Two identical blocks, turned to face away from each other, carry the crankshaft of a lift unit and the feet of its guide rods. Datum: the shaft's axis, with x measured inwards from the block's outer face.

- A 6206 bearing (30 × 62 × 16 mm) sits flush with the outer face. The shaft is 36 mm thick behind it and must keep 0.2 mm of axial freedom each way, one way at each block.
- A plate lies below, at z = -79 mm. Another lies on top, at z = 54 mm, and begins at x = 34 mm. Both are held with M8 screws at x = 49, y = ±28 mm.
- Two 6 mm dowels at x = 49, y = ±14 mm enter the top by 12 mm.
- A 20 mm guide rod stands upright at x = 16, y = 0. It must be square to the shaft and locked in place.
- A jam loads the bearing with 12.5 kN and the rod's foot with 2.1 kN sideways.
- 600 a year.

Shaft and guide rod must be square to each other, so one solid piece holds both. It is milled from 6061-T6 bar, 60 mm thick and 80 mm wide. Under 12.5 kN the bearing presses on 62 × 16 mm with 12.6 MPa, which aluminium carries without a steel sleeve.

The seat is 62.01 mm, so the outer ring can slide, and 16.2 mm deep, which gives the shaft its 0.2 mm. Behind it a 55 mm bore leaves a shoulder and clears the shaft.

Over the first 33 mm the block rises to z = 64 mm, beside the upper plate. That makes room for a rod socket 28 mm deep, with 5 mm of metal left above the bearing seat. An M8 set screw from one side locks the rod.

The plate screws get threads 18 mm deep. The dowel holes are reamed to 5.98 mm for a press fit, in the same set-up as the rod socket. A pocket of 68 × 34 mm, 40 mm deep, below the bearing saves about a quarter of a kilogram.

The part in FreeCAD (millimetres):

```python
"""Bearing block. The shaft runs along x, with the bearing in the face x = 0; a guide rod stands in the top."""

import FreeCAD as App
import Part
from FreeCAD import Vector

X, Y, Z = Vector(1, 0, 0), Vector(0, 1, 0), Vector(0, 0, 1)
TAP_DRILL = {3: 2.5, 4: 3.3, 5: 4.2, 6: 5, 8: 6.8, 10: 8.5}
TAP_ROOM = 4
REAM_ROOM = 1
REAM_STOCK = 0.2
LEAD_IN = 0.5
SLIP = 0.02
TIGHT = 0.01
DECK_Z = 355
MID_Z = 500
CRANK_Z = 446
CASE_X = 174
CASE_W = 168
UPPER_T = 10
LOWER_T = 12
BLOCK_SCREW_X = 35
BLOCK_SCREW_Y = 28
BLOCK_T, BLOCK_W, BLOCK_STEP, BLOCK_BORE, BLOCK_THREAD = 60, 80, 33, 55, 18
BLOCK_POCKET, BLOCK_POCKET_Z, POCKET_R = (68, 34, 40), -56, 9  # wide, high, deep
BLOCK_LOW, BLOCK_HIGH = DECK_Z + LOWER_T - CRANK_Z, MID_Z - CRANK_Z
CASE_LEFT = CASE_X - CASE_W / 2
MAIN_BEARING = (30, 40.4, 62, 16)
SHAFT_FLOAT = 0.2  # between each main bearing and its shoulder
DOWEL_D = 6
DOWEL_DEPTH = 12
DOWEL_Y = 14
GUIDE_D = 20
GUIDE_GAP = 136
SOCKET_DEPTH = 28
GUIDE_LOCK_Z = 50
GUIDE_X = (CASE_X - GUIDE_GAP / 2, CASE_X + GUIDE_GAP / 2)


def seat(at, axis=Z):
    """A place whose z points along axis."""
    return App.Placement(Vector(*at), App.Rotation(Z, axis))


def profile(points):
    """A face in the xz plane through the (x, z) points."""
    corners = [Vector(x, 0, z) for x, z in points]
    return Part.Face(Part.makePolygon(corners + corners[:1]))


def turned(points):
    """A solid of revolution about z from its (radius, z) points."""
    return profile(points).revolve(Vector(0, 0, 0), Z, 360)


def tapped(d, depth):
    """A blind thread from z = 0 down, with its deeper core hole."""
    core, floor = TAP_DRILL[d] / 2, -depth - TAP_ROOM
    return turned([(0, 0), (0, floor - 0.6 * core), (core, floor), (core, -depth), (d / 2, -depth), (d / 2, 0)])


def bored(d, depth):
    """A flat-bottomed seat from z = 0 down, with its lead-in."""
    return turned([(0, 0), (0, -depth), (d / 2, -depth), (d / 2, -LEAD_IN), (d / 2 + LEAD_IN, 0)])


def reamed(d, depth):
    """A blind reamed hole from z = 0 down, with its lead-in and its deeper drilled hole."""
    core, floor = round(d - REAM_STOCK, 1) / 2, -depth - REAM_ROOM
    return turned([(0, 0), (0, floor - 0.6 * core), (core, floor), (core, -depth), (d / 2, -depth), (d / 2, -LEAD_IN), (d / 2 + LEAD_IN, 0)])


def cut(part, tool, places):
    """The part with the tool taken out of it at each place."""
    for place in places:
        part = part.cut(tool.transformed(place.toMatrix()))
    return part


BLOCK_GUIDE, BLOCK_SCREW = GUIDE_X[0] - CASE_LEFT, CASE_W / 2 - BLOCK_SCREW_X

top = BLOCK_HIGH + UPPER_T
side = profile([(0, BLOCK_LOW), (BLOCK_T, BLOCK_LOW), (BLOCK_T, BLOCK_HIGH), (BLOCK_STEP, BLOCK_HIGH), (BLOCK_STEP, top), (0, top)])
side.translate(Vector(0, -BLOCK_W / 2, 0))
block = side.extrude(Vector(0, BLOCK_W, 0))
block = block.cut(Part.makeCylinder(BLOCK_BORE / 2, BLOCK_T, Vector(0, 0, 0), X))
block = cut(block, bored(MAIN_BEARING[2] + TIGHT, MAIN_BEARING[3] + SHAFT_FLOAT), [seat((0, 0, 0), -X)])  # H7: the standing ring slides

wide, high, deep = BLOCK_POCKET
pocket = Part.makeBox(deep, wide, high, Vector(0, -wide / 2, BLOCK_POCKET_Z - high / 2))
pocket = pocket.makeFillet(POCKET_R, [e for e in pocket.Edges if e.BoundBox.XLength > deep / 2])
block = block.cut(pocket)

block = cut(block, bored(GUIDE_D, SOCKET_DEPTH), [seat((BLOCK_GUIDE, 0, top))])
block = cut(block, tapped(8, BLOCK_THREAD), [seat((BLOCK_SCREW, s * BLOCK_SCREW_Y, z), way) for s in (-1, 1) for z, way in ((BLOCK_HIGH, Z), (BLOCK_LOW, -Z))])
block = cut(block, reamed(DOWEL_D - SLIP, DOWEL_DEPTH + 1), [seat((BLOCK_SCREW, s * DOWEL_Y, BLOCK_HIGH)) for s in (-1, 1)])  # R7
block = block.cut(Part.makeCylinder(4, BLOCK_W / 2, Vector(BLOCK_GUIDE, 0, GUIDE_LOCK_Z), -Y))  # M8 set screw

result = block
Part.show(result)
```
